In a robot's wheel suspension, a swing arm and a damper each sit on a pin between two welded cheeks. The weld leaves the cheeks 28 mm apart, give or take 0.8 mm, but what sits between them is 25 mm long and must be clamped without bending them. This part takes up the difference at the inner cheek.
- Pin: 10 mm, with an M8 nut and a washer, 16 mm across, outside the inner cheek.
- Inner cheek: 5 mm thick, with a reamed 14 mm hole.
- The 25 mm stack rests against the outer cheek; its inner end is a 16 mm sleeve or the damper's bush. The arm also rubs sideways on this part, with a face 24 mm across.
- The stack must go in from the side, with the part already in place.
- Radial load: 2,040 N in a kerb strike.
- 800 a year.

A fixed spacer would fit only one width of fork, so this is a flanged bush that slides in the cheek. The nut drives it against the stack, and the stack against the outer cheek; the inner cheek feels no clamping force.

The flange is 2 mm thick, which leaves 1 mm between it and the cheek. Pushed back, the bush opens the fork to 26 mm for the 25 mm stack. The body is 7 mm long in a 5 mm cheek, so it also stands out by 1 mm under the washer. Both margins survive an error of 0.8 mm either way.

At 22 mm the flange backs the sleeve and most of the arm's rubbing face. The body has 0.03 mm of play in its hole. There 2,040 N over 14 x 5 mm is 29 MPa. The clamping force passes through a ring only 2 mm wide, so I use 42CrMo4. It is turned, reamed and parted from bar, and the flange is then faced.

The part in build123d (millimetres):

```python
"""Fork bush. It is pushed back against the inner web while arm or damper go in. Its flange, on z = 0, is also the arm's inner thrust face."""

import math
from build123d import *

LEAD_IN = 0.5
SLIP = 0.03
YOKE_T = 5
SLIDER_D, SLIDER_FLANGE, SLIDER_T, FORK_SLACK = 14, 22, 2, 1  # a bush slides in the inner web and takes up the slack, so the webs are never sprung
PIN_D = 10


def broken(points):
    """A turned outline of (diameter, z) corners; a third number is the corner's chamfer."""
    outline = []
    for k, (d, z, *edge) in enumerate(points):
        if not edge:
            outline.append((d, z))
            continue
        for other in (points[k - 1], points[(k + 1) % len(points)]):
            share = edge[0] / math.hypot((other[0] - d) / 2, other[1] - z)
            outline.append((d + (other[0] - d) * share, z + (other[1] - z) * share))
    return outline


def half_section(points):
    with BuildSketch(Plane.XZ) as section:
        with BuildLine():
            Polyline(*[(d / 2, z) for d, z in broken(points)], close=True)
        make_face()
    return section.sketch


SLIDER_L = SLIDER_T + YOKE_T + 2 * FORK_SLACK
SLIDER_OUTSIDE = [(SLIDER_FLANGE, 0, LEAD_IN), (SLIDER_FLANGE, SLIDER_T), (SLIDER_D - SLIP, SLIDER_T), (SLIDER_D - SLIP, SLIDER_L, 0.3)]
SLIDER_INSIDE = [(PIN_D, SLIDER_L, 0.3), (PIN_D, 0, 0.3)]

with BuildPart() as bush:
    revolve(half_section(SLIDER_OUTSIDE + SLIDER_INSIDE), Axis.Z)

result = bush.part
```
